- Seals a small cast flange against the wall of a motor's terminal box, to IP55.
- Datum: centre of the flange.
- Flange: 32 mm square. A round pilot, 17.4 mm across at its root, passes through into the box.
- Four feet of 3 mm radius stand at (±12, ±12) and hold the flange 1.6 mm off the wall. The screws run through them into blind threads.
- Wall: a flat pad 33.7 mm in x and 31.3 mm in y, with a hole 18.2 mm across at its centre for the pilot.
- Oil and coolant mist, up to about 80 °C.
- One a motor: 5,000 a year.

The feet fix the gap at 1.6 mm, so a sheet 2 mm thick is squeezed by 20% however hard the screws are pulled. Nitrile rubber stands the oil.

The only way into the box is round the pilot, since the screw threads are blind. The seal therefore needs to close just one ring, and the feet can stand outside it. I notch the four corners to clear each foot by 0.3 mm instead of punching holes, which would leave thin strips outside that tear and seal nothing.

The hole is 18.2 mm across. The narrowest land between it and a notch is 4.6 mm. The outline is 32 x 31 mm, so the shorter side stays on the pad. A flat shape with no detail in its thickness is die-cut from sheet.

CAD program (build123d, mm):

```python
"""Module gasket."""

from build123d import *

GASKET_T = 2
MODULE_SQUARE = 32
MODULE_SCREW = 12
MODULE_PILOT_D = 17.6
MODULE_FOOT_R = 3


def corners(x, y):
    return [(x, y), (-x, y), (-x, -y), (x, -y)]


notch = MODULE_FOOT_R + 0.3
with BuildPart() as part:
    with BuildSketch():
        Rectangle(MODULE_SQUARE, MODULE_SQUARE - 1)
        Circle(MODULE_PILOT_D / 2 + 0.3, mode=Mode.SUBTRACT)
        with Locations(*corners(MODULE_SCREW + notch, MODULE_SCREW + notch)):
            RectangleRounded(4 * notch, 4 * notch, notch, mode=Mode.SUBTRACT)
    extrude(amount=GASKET_T)

result = part.part
```
